One fastener closes a bicycle bell: it goes in from the top, holds the metal dome down on a nylon post, and is never taken out. Its head is the centre of what the rider sees.

Measure depths from the dome's outer face, where the head sits. The dome is 1 mm thick with a 5.8 mm hole, at the bottom of a round dish whose flat floor is 11.3 mm across; the dish's sides slope outward above that. The post's hole clears 5.8 mm down to 7.5 mm deep and must stay untouched there, since that length acts as a spring. From 7.5 to 22 mm it is 5.45 mm, for your grip. Below that it is 5 mm and narrows slowly. Stay above 25.8 mm, where the handlebar comes.

The squeezed post pushes up with about 270 N when new, and a knock on the dome's edge can add some 190 N. Rain and sun; 200,000 pieces a year.

A press fit into nylon from one side needs no access below, so this is a headed pin with a gripping shank. Cold heading from 5052 aluminium wire suits the quantity: the head is 12.2 mm on a 5.5 mm shank, 2.2 times the wire. It is domed, 2.8 mm high, and polished. Its R0.5 lower edge clears the rounded corner of the dish.

The first 7.5 mm of the shank stays plain and free in the post. From there to 21 mm, ribs are rolled up to 5.7 mm, to bite in the 5.45 mm hole. Two ring grooves, 1 mm wide and 5.1 mm in diameter, part the ribs; the nylon closes in behind the two lower groups and holds them like barbs. That leaves 11.5 mm of ribs, about two diameters.

A cone leads to a 4.7 mm tip, which enters the hole freely and lines the rivet up before the press loads it. The whole reaches 23.5 mm deep. Pull-out is to be tested, also after ageing.

CAD program (FreeCAD, mm):

```python
"""Rivet."""

import math

import FreeCAD as App
import Part
from FreeCAD import Vector

HEAD_D, HEAD_EDGE, HEAD_H, HEAD_R = 12.2, 1.3, 2.8, 0.5
SHANK_D, SHANK_L, TIP_D, RIVET_L = 5.5, 21, 4.7, 23.5  # the shank as headed
NOTCH_Z, NOTCH_D, NOTCH_W = (-12, -16.5), 5.1, 1  # ring grooves part the ribs into barbs, behind which the nylon closes


def circles(shape, radius):
    edges = [e for e in shape.Edges if not e.Degenerated]
    return [e for e in edges if isinstance(e.Curve, Part.Circle) and abs(e.Curve.Radius - radius) < 1e-3]


def headed_rivet():
    edge, seat, neck, tip = (HEAD_D / 2, HEAD_EDGE), (HEAD_D / 2, 0), (SHANK_D / 2, 0), TIP_D / 2
    rise = HEAD_H - HEAD_EDGE
    dome_r = ((HEAD_D / 2) ** 2 + rise**2) / (2 * rise)
    dome_mid = (HEAD_D / 4, HEAD_H - dome_r + math.sqrt(dome_r**2 - (HEAD_D / 4) ** 2))
    points = [Vector(x, 0, z) for x, z in [
        (0, HEAD_H), (0, -RIVET_L), (tip - 0.4, -RIVET_L), (tip, 0.7 - RIVET_L), (tip, -SHANK_L - 1),
        (SHANK_D / 2, -SHANK_L), neck, seat, edge]]
    dome = Part.Arc(points[-1], Vector(dome_mid[0], 0, dome_mid[1]), points[0]).toShape()
    profile = Part.Face(Part.Wire(Part.makePolygon(points).Edges + [dome]))
    rivet = profile.revolve(Vector(0, 0, 0), Vector(0, 0, 1), 360)
    rivet = rivet.makeFillet(HEAD_R, circles(rivet, HEAD_D / 2))
    neck_edges = [e for e in circles(rivet, SHANK_D / 2) if abs(e.Curve.Center.z) < 1e-3]
    return rivet.makeFillet(0.2, neck_edges)


def notch(z):
    base = Vector(0, 0, z - NOTCH_W / 2)
    outer = Part.makeCylinder(SHANK_D - NOTCH_D / 2, NOTCH_W, base)
    return outer.cut(Part.makeCylinder(NOTCH_D / 2, NOTCH_W, base))


notches = [notch(z) for z in NOTCH_Z]

result = headed_rivet().cut(notches)
Part.show(result)
```
